A robot's carriage has to pull one end of its energy chain along. Design the arm between them, 300 a year.

The datum is the carriage's centre on its top face; y runs along the track. Three M10 threads stand at x 445, y −370, −310 and −250. The plate ends at x 500. A round plate of 460 mm radius stands on the carriage and must stay free.

The chain's end bracket is 216 wide and lies at x 482 to 698, y −918 to −818, with its underside 259 mm up. It has two M6 screws, at x 540 and 640, y −850. The chain runs from there toward +y at the same height, so nothing may rise above that level.

Allow 200 N along the track and 200 N downward at the bracket.

The chain's end lies 259 mm above the carriage and more than half a metre behind the screws. One folded sheet can span both: a foot, an upright web and a shelf.

I use 8 mm S235, laser-cut and folded twice with a 12 mm inside radius. The web stands in the plane of the track, so the chain's push and pull act along its stiff direction. It slopes from a foot 180 mm long to a shelf 110 mm long and stays below the chain all the way.

The downward 200 N act 540 mm from the middle of the screws: 108 N m. The 200 N along the track act 259 mm above the foot and add 52 N m. Over the 120 mm between the outer M10 screws the 160 N m are 1.3 kN. The bracket's middle also lies 101 mm outside the foot's flat, which ends at x 489, 44 mm from the screws: these 20 N m add 0.15 kN to each of the three. Together that is 1.5 kN, which is little for an M10.

The foot begins at x 420. Its nearest corner is 474 mm from the centre, 14 mm clear of the round plate. The shelf is thick enough to be tapped M6, so the bracket needs no nuts.

The part in CadQuery (millimetres):

```python
"""Tow arm. x and y start at the carriage's centre; z = 0 lies 276 below the carriage's top face."""

import math
import cadquery as cq

CLEARANCE = {3: 3.4, 4: 4.5, 5: 5.5, 6: 6.6, 8: 9, 10: 11, 12: 13.5, 16: 17.5, 20: 22, 24: 26}
SHEET = 3
TRAY_X = 590
BEARER_T = 12
CHAIN_W = 228
CHAIN_H = 64
CHAIN_R = 260
CHAIN_BEND_Y = 920
CHAIN_BEND_LINKS = 12
CHAIN_UPPER_LINKS = 27
CHAIN_PITCH = math.pi * CHAIN_R / CHAIN_BEND_LINKS
CHAIN_Z = BEARER_T + SHEET + CHAIN_H / 2 + CHAIN_R
CHAIN_END_Y = CHAIN_BEND_Y - CHAIN_UPPER_LINKS * CHAIN_PITCH
CHAIN_SCREW_X = 50
CHAIN_SCREW_IN = 68
CARRIAGE_LENGTH = 800
SIDE_TOP = 248
PLATE_STOCK = 30
PLATE_CUT = 1
TAB_Y = -215
PLATE_T = PLATE_STOCK - 2 * PLATE_CUT
TOW_T, TOW_R, TOW_X, TOW_FOOT_X, TOW_SHELF = 8, 12, 505, 420, 110
TOW_SCREWS = [(445, y) for y in (-370, -310, -250)]

TOW_TOP = CHAIN_Z + CHAIN_R - CHAIN_H / 2
TOW_CHAIN_SPOTS = [(TRAY_X + side * CHAIN_SCREW_X, CHAIN_END_Y + CHAIN_SCREW_IN) for side in (-1, 1)]

low, near, far = SIDE_TOP + PLATE_T, -CARRIAGE_LENGTH / 2, TAB_Y - 5
outline = [(near, low - 20), (far, low - 20), (far, low + 110), (CHAIN_END_Y + TOW_SHELF, TOW_TOP - 40), (CHAIN_END_Y + TOW_SHELF, TOW_TOP + 20),
           (CHAIN_END_Y, TOW_TOP + 20), (CHAIN_END_Y, TOW_TOP - 100), (near, low + 45)]

# Folded sheet: foot, web and shelf
left, right = TOW_X - TOW_T / 2, TOW_X + TOW_T / 2
shelf_end = TRAY_X + CHAIN_W / 2
outer_r = TOW_R + TOW_T
sheet = (
    cq.Workplane("XZ")
    .moveTo(TOW_FOOT_X, low)
    .lineTo(right - outer_r, low)
    .tangentArcPoint((right, low + outer_r), relative=False)
    .lineTo(right, TOW_TOP - outer_r)
    .tangentArcPoint((right + TOW_R, TOW_TOP - TOW_T), relative=False)
    .lineTo(shelf_end, TOW_TOP - TOW_T)
    .lineTo(shelf_end, TOW_TOP)
    .lineTo(left + outer_r, TOW_TOP)
    .tangentArcPoint((left, TOW_TOP - outer_r), relative=False)
    .lineTo(left, low + outer_r)
    .tangentArcPoint((left - TOW_R, low + TOW_T), relative=False)
    .lineTo(TOW_FOOT_X, low + TOW_T)
    .close()
    .extrude(10 - CHAIN_END_Y)
)

# Side outline
side_profile = cq.Workplane("YZ").polyline(outline).close().extrude(2 * TRAY_X).edges("|X").fillet(10)

arm = (
    sheet.intersect(side_profile)
    .copyWorkplane(cq.Workplane("XY", origin=(0, 0, low + TOW_T)))
    .pushPoints(TOW_SCREWS)
    .hole(CLEARANCE[10], TOW_T)
    .copyWorkplane(cq.Workplane("XY", origin=(0, 0, TOW_TOP)))
    .pushPoints(TOW_CHAIN_SPOTS)
    .hole(6, TOW_T)
)

result = arm
```
